- Seals a small battery hatch on the rear plate of a welding robot's base against dust and grease.
- Datum: centre of the window.
- Plate: steel, 4 mm thick, flat, with a window 58 × 96 mm, corners R2. A circuit board of 56 × 92 mm comes out through it, so the window must stay clear.
- Hatch: flat steel, 66 × 120 mm, corners R6, 3 mm thick.
- Four M4 × 8 screws pass the hatch at ±22 and ±54 mm and enter the plate. They need at least 3.5 mm of thread.
- The hatch is opened whenever the cells are changed. There is no pressure across it.
- 300 a year.

The job is a flat seal that survives reopening and some grease, so I use nitrile sheet. Laser cutting needs no tool for 300 a year.

The sheet is 1.5 mm thick and is squeezed by 0.3. That leaves 8 − 3 − 1.2 = 3.8 mm of screw in the plate.

The outline follows the hatch and the opening follows the window, so nothing hangs in the board's way. This leaves a rim of 4 mm at the sides and 12 at the ends. The screws pass through the wide ends in 4.5 mm holes, with 3.75 mm of rubber left on either side of each.

The model, in FreeCAD:

```python
"""Hatch gasket, not yet squeezed.

It is drawn in the frame of the robot's base, x forward and z up: the window's centre, on the plate's outer face, lies at x = -207.2, y = 49, z = 82, and the gasket's thickness runs from there toward -x.
"""

import FreeCAD as App
import Part
from FreeCAD import Vector

CLEAR = {3: 3.4, 4: 4.5, 5: 5.5, 6: 6.6, 8: 9, 10: 11, 12: 13.5, 16: 17.5}


def grid(across, along):
    return [(u, v) for u in across for v in along]


def about(size, middle=0):
    return middle - size / 2, middle + size / 2


BOX_REAR = -202
GASKET_T, GASKET_SQUEEZE, PLATE_T = 1.5, 0.3, 4
PLATE_BACK = BOX_REAR - GASKET_T + GASKET_SQUEEZE
PLATE_FACE = PLATE_BACK - PLATE_T
BOARD_W = 56
BOARD_H = 92
BOARD_AT = (49, 82)
HATCH_SIZE = (66, 120)
HATCH_WINDOW = (BOARD_W + 2, BOARD_H + 4)
HATCH_THREADS = grid(about(44, BOARD_AT[0]), about(108, BOARD_AT[1]))


def on_board(size, radius):
    """A block as thick as the gasket, centred on the board, with its corners rounded."""
    corner = Vector(PLATE_FACE - GASKET_T, about(size[0], BOARD_AT[0])[0], about(size[1], BOARD_AT[1])[0])
    block = Part.makeBox(GASKET_T, size[0], size[1], corner)
    corners = [e for e in block.Edges if abs(e.tangentAt(e.FirstParameter).x) > 0.99]
    return block.makeFillet(radius, corners)


gasket = on_board(HATCH_SIZE, 6)
holes = [Part.makeCylinder(CLEAR[4] / 2, GASKET_T, Vector(PLATE_FACE, y, z), Vector(-1, 0, 0)) for y, z in HATCH_THREADS]
for hole in holes:
    gasket = gasket.cut(hole)
gasket = gasket.cut(on_board(HATCH_WINDOW, 2))

result = gasket
Part.show(result)
```
